- Job: one of four supports that carry the seat pan of a one-person aircraft on its floor tubes.
- Below: a level floor tube, 25 mm outside diameter, 4.5 mm wall, aluminium 6061. Its axis is the datum.
- Above: the underside of the seat pan, 42 mm over the datum. The pan is 2.5 mm sheet of aluminium 5052-H32, easily dented by a small support.
- The pan is held by one M8 screw on the support's upright axis. It reaches 13.5 mm below the sheet.
- Load: about 700 N downward in a hard landing, a quarter of an 80 kg pilot at 3.6 g.
- The seat must come off and go back on many times.
- Outdoor use; painted with the frame after welding.
- 12 a year.

The load is small for the support but not for the thin sheet on top of it, so the head decides the shape. A plain 20 mm stem would press on the sheet round an edge of 63 mm. A 60 mm head has 188 mm, three times as much.

The head tapers from 6 mm thick at the stem to 2 mm at its rim. Even with all 700 N at the rim, bending at the stem stays below 40 MPa. The rim has a 0.5 mm chamfer, so no sharp edge bears on the sheet.

I turn it from 6061 bar, which welds to the floor tube. A 25 mm notch across the foot fits the tube, and the stem's ends are left blunt for the weld.

The M8 thread is 17 mm deep, more than the screw reaches. It is tapped after welding, so heat cannot distort it.

The model, in CadQuery:

```python
"""Pan boss."""

import math
import cadquery as cq

CAGE_TUBE = (25, 2.5)
BOSS_BAR = (20, 0)
BLUNT_EAR = 4  # least distance from a node to the ears of a notched tube
PITCH = {4: 0.7, 5: 0.8, 6: 1, 8: 1.25}
BOSS_HEIGHT = 42
BOSS_TAP = 17
PAN_HEAD_D, PAN_HEAD_RIM, PAN_HEAD_ROOT = 60, 2, 6  # the four bosses under the pan spread the pilot's weight into its sheet


def ear(size, seat):
    """How far short of the node a notched tube is sawn, so that its ears end blunt."""
    r, big = size[0] / 2, seat[0] / 2
    return max(BLUNT_EAR, math.ceil(math.sqrt(big**2 - r**2)) + 1)


def tap_drill_depth(d, depth):
    return depth + 3 * PITCH[d]


EDGE = 0.5  # lead-in chamfer
THREAD = 8
START = ear(BOSS_BAR, CAGE_TUBE)
PAN_BOSS_STEM = [(BOSS_BAR[0], START), (BOSS_BAR[0], BOSS_HEIGHT - PAN_HEAD_ROOT), (PAN_HEAD_D, BOSS_HEIGHT - PAN_HEAD_RIM)]


def turned(outline):
    """Revolves an outline of diameters and heights about z."""
    return cq.Workplane("XZ").polyline([(d / 2, z) for d, z in outline]).close().revolve(360, (0, 0, 0), (0, 1, 0))


# the fishmouth for the cage tube
notch = cq.Workplane("YZ").circle(CAGE_TUBE[0] / 2).extrude(BOSS_BAR[0], both=True)

result = (
    turned([(0, START), *PAN_BOSS_STEM, (PAN_HEAD_D, BOSS_HEIGHT - EDGE), (PAN_HEAD_D - 2 * EDGE, BOSS_HEIGHT), (0, BOSS_HEIGHT)])
    .cut(notch)
    # an M8 thread in its end, with the tap drill running on below
    .faces(">Z")
    .workplane(origin=(0, 0, BOSS_HEIGHT))
    .cboreHole(THREAD - PITCH[THREAD], THREAD, BOSS_TAP, tap_drill_depth(THREAD, BOSS_TAP))
)
```
